- Keeps rotor and motor vibration (about 180 and 490 Hz) from the motion sensor on a toy drone's circuit board. Four hold the board, which weighs a few grams.
- Datum: the board's underside, z up.
- Board: 0.8 mm thick, with a 3.4 mm hole.
- A plastic spigot, 2.4 mm across, passes through the hole. Its shoulder is at z 1.6 and 3 mm across, with a rib 0.7 mm wide and 4.4 mm long across it at the same height; a screw with a 4 mm washer closes its end at z -0.8.
- Board and plastic must not touch, sideways or up and down.
- The power switch clicks at 1.6 N, which pushes the board down; in a harder press a separate stop catches it after 0.3 mm.
- Fitted by hand; 400,000 a year.

The board weighs only a few grams, so it takes a very soft material to isolate it. Silicone of 30 Shore A keeps its shape under lasting squeeze, but a grommet of it is too stiff to isolate. The silicone's modulus is about 1.1 MPa, and the washer backs 3.5 mm² of the lower flange over the board: 1.1 × 3.5 / 0.8 = 4.8 N/mm, or 19 N/mm for four. On that alone a board of 5 g rings at about 310 Hz; the upper flange and the neck raise it further, toward the motors' 490 Hz. To isolate at 180 Hz it must ring below 180 / 1.41 = 127 Hz, so such grommets are at least six times too stiff.

So the damper is foam instead of solid silicone: a plain tube of soft, fine-celled polyurethane foam (modulus about 0.015 MPa), 4.4 mm outside, 2.2 mm inside and 3 mm long, squeezed through the board's hole. There its wall goes from 1.1 to 0.5 mm, so that part, the neck, is taken as twice as stiff: 0.03 MPa, and half of that in shear.

Up and down, the neck's 7.3 mm² gives 0.015 × 7.3 / 0.5 = 0.22 N/mm in shear. The foam under the board adds 0.015 × 3.5 / 0.8 = 0.07, and the foam over it no more than that: 0.36 N/mm, or 1.4 N/mm for four. Sideways, half of the neck is pressed and half sheared: (0.03 + 0.015) × 3.65 / 0.5 = 0.33 N/mm. The foam over and under the board adds 0.07 in shear: 0.40 N/mm, or 1.6 N/mm for four. That puts the board at 90 Hz at most. The board's leads add some stiffness, and foam is stiffer when it is shaken fast; up to 3.2 N/mm in all, the board still rings below 127 Hz. How well it isolates at 180 Hz is to be tested.

The board's own weight sinks it by only 0.05 / 1.4 = 0.04 mm, clear of its stop. The switch's 1.6 N would sink it by 1.1 mm, so the switch clicks with the board resting on the stop. That stop stands 5.5 mm to one side of the switch, and on such soft dampers the board would tip over it. Its designer is asked to move it by 5.5 mm, right under the switch, and the board's designer to keep the underside bare there. The board then sinks 0.3 mm before the click, against about 1.6 / 19 = 0.08 mm on silicone, so the designer of the key above is asked for 0.2 mm more give at a light press.

The tube stands out on each face of the board, so it works both up and down. Each end is 4.4 mm across and 1.1 mm long. The spigot's length leaves 0.8 mm, so tightening the screw squeezes each end by 0.3 mm, whatever the torque. Foam sheet may well be 0.3 mm too thin; the two ends together are then still squeezed by 0.3 mm. Over the board, only the shoulder's rib presses on the upper end.

The neck fills the 3.4 mm hole round the 2.4 mm spigot, which takes up all sideways play. Foam sets more under lasting squeeze than silicone does. If the neck lost half of its 0.6 mm of squeeze, its wall would still be 0.8 mm thick for a gap of 0.5 mm.

The part is punched from 3 mm sheet. It is drawn halfway through the board's hole with tweezers, until both ends stand out equally. The hole closes its bore to about 1.2 mm, so a tapered pin, as wide as the spigot at its foot, is first stuck in each spigot's screw hole and leads the foam on. The pins come out before the screws go in.

The part in CadQuery (millimetres):

```python
"""Board damper."""

import cadquery as cq

PLAY = 0.1
BOARD_T = 0.8
SPIGOT_D = 2.4
DAMPER_D, DAMPER_T, DAMPER_SQUEEZE = 4.4, 0.8, 0.3  # a tube of soft polyurethane foam, with an end on each face of the board; as fitted

end = DAMPER_T + DAMPER_SQUEEZE
result = (
    cq.Workplane("XY", origin=(0, 0, -end))
    .circle(DAMPER_D / 2)  # drawn free; the board's hole squeezes its middle
    .circle(SPIGOT_D / 2 - PLAY)  # stretched over the spigot
    .extrude(BOARD_T + 2 * end)
)
```
